ICs come to the placement machine in a standard JEDEC tray, which the operator swaps by hand. The tray needs a level seat that puts it back in the same place. Datum: the tray's centre.

- Tray: body 135.9 x 315 mm, with a tab 92 mm wide at each end; 0.5 kg when full.
- Eight bought locating pins, with 6 mm heads and M3 studs 4 mm long, guide the tray with 0.6 mm of play in all.
- Four posts below, with M4 screws from above at x ±50, y ±130 mm. Nothing may stand above the seat except the pins.
- Room: to x +80 mm, where the board's clamp begins, but only to x +78 mm between y +138 and +154 mm, where the post of the reference mark stands; and from y -173 to +186 mm, between the feeders.
- Sag under 0.1 mm.
- 200 a year.

A flat plate is enough, so it is laser cut from 5052-H32 and anodised; threads and countersinks follow in a jig.

The tray's play fixes the pins: the side ones stand at x ±71.25 mm and the end ones at y ±160.8 mm. The end pins sit at x ±60 mm, 11 mm clear of the tabs. The plate is 150 x 329 mm, just enough to carry the pin heads fully, and stays within the room on every side.

At 4 mm thick, it takes the whole M3 stud, and the countersunk M4 heads end flush, 2.2 mm deep. Tray and plate together weigh about 1 kg, which sags the 260 mm between posts by 0.04 mm. The side pins stand at y -50 and +45 mm.

The part in build123d (millimetres):

```python
"""Tray plate."""

from build123d import *

UP = (0, 0, 1)
DOWN = (0, 0, -1)
RIGHT = (1, 0, 0)
BACK = (0, 1, 0)
SIDES = (-1, 1)
CUT = Mode.SUBTRACT
CLEAR = {2: 2.4, 3: 3.4, 4: 4.5, 5: 5.5, 6: 6.6, 8: 9.0}
TRAY = (135.9, 315, 7.6)
TRAY_PLATE = (150, 329)
TRAY_PLATE_T = 4
TRAY_POSTS = (100, 260)
TRAY_STOP_D = 6
TRAY_PLAY = 0.6
TRAY_STOPS = ([(s * (TRAY[0] + TRAY_STOP_D + TRAY_PLAY) / 2, y) for s in SIDES for y in (-50, 45)]
              + [(x, s * (TRAY[1] + TRAY_STOP_D + TRAY_PLAY) / 2) for s in SIDES for x in (-60, 60)])  # beside the end tabs


def facing(at, way):
    """A place on a face; its z points out of the face."""
    return Location(Plane(at, x_dir=BACK if way[0] else RIGHT, z_dir=way))


def grid(a, b):
    """The four corners of a centred rectangle."""
    return [(s * a / 2, t * b / 2) for s in SIDES for t in SIDES]


def holes(d, spots, way, depth, lead_in=0):
    with Locations(*[facing(p, way) for p in spots]):
        Cylinder(d / 2, depth, align=(Align.CENTER, Align.CENTER, Align.MAX), mode=CUT)
        if lead_in:
            Cone(d / 2, d / 2 + lead_in, lead_in, align=(Align.CENTER, Align.CENTER, Align.MAX), mode=CUT)


def countersunk(m, spots, way, depth):
    holes(CLEAR[m], spots, way, depth, lead_in=(2.24 * m - CLEAR[m]) / 2)


def outline(plane, corners):
    """A sketch through corners (u, v), or (u, v, radius) where they are rounded."""
    with BuildSketch() as shape:
        Polygon(*[c[:2] for c in corners], align=None)
        for u, v, radius in (c for c in corners if len(c) == 3):
            fillet(shape.vertices().sort_by_distance((u, v, 0))[0], radius)
    return plane * shape.sketch


def prism(axis, corners, a, b, mode=Mode.ADD):
    """An outline in the two other coordinates, extruded along the axis from a to b."""
    plane, way = {"X": (Plane.YZ.offset(a), RIGHT), "Y": (Plane.XZ.offset(-a), BACK), "Z": (Plane.XY.offset(a), UP)}[axis]
    extrude(outline(plane, corners), b - a, dir=way, mode=mode)


def rectangle(w, h, r=0, at=(0, 0)):
    return [(at[0] + s * w / 2, at[1] + t * h / 2, r)[:3 if r else 2] for s, t in ((-1, -1), (1, -1), (1, 1), (-1, 1))]


def moved(spots, at, *z):
    return [(at[0] + x, at[1] + y, *z) for x, y in spots]


with BuildPart() as plate:
    prism("Z", rectangle(*TRAY_PLATE, 4), 0, TRAY_PLATE_T)
    countersunk(4, moved(grid(*TRAY_POSTS), (0, 0), TRAY_PLATE_T), UP, TRAY_PLATE_T)
    holes(3, moved(TRAY_STOPS, (0, 0), 0), DOWN, TRAY_PLATE_T)

result = plate.part
```
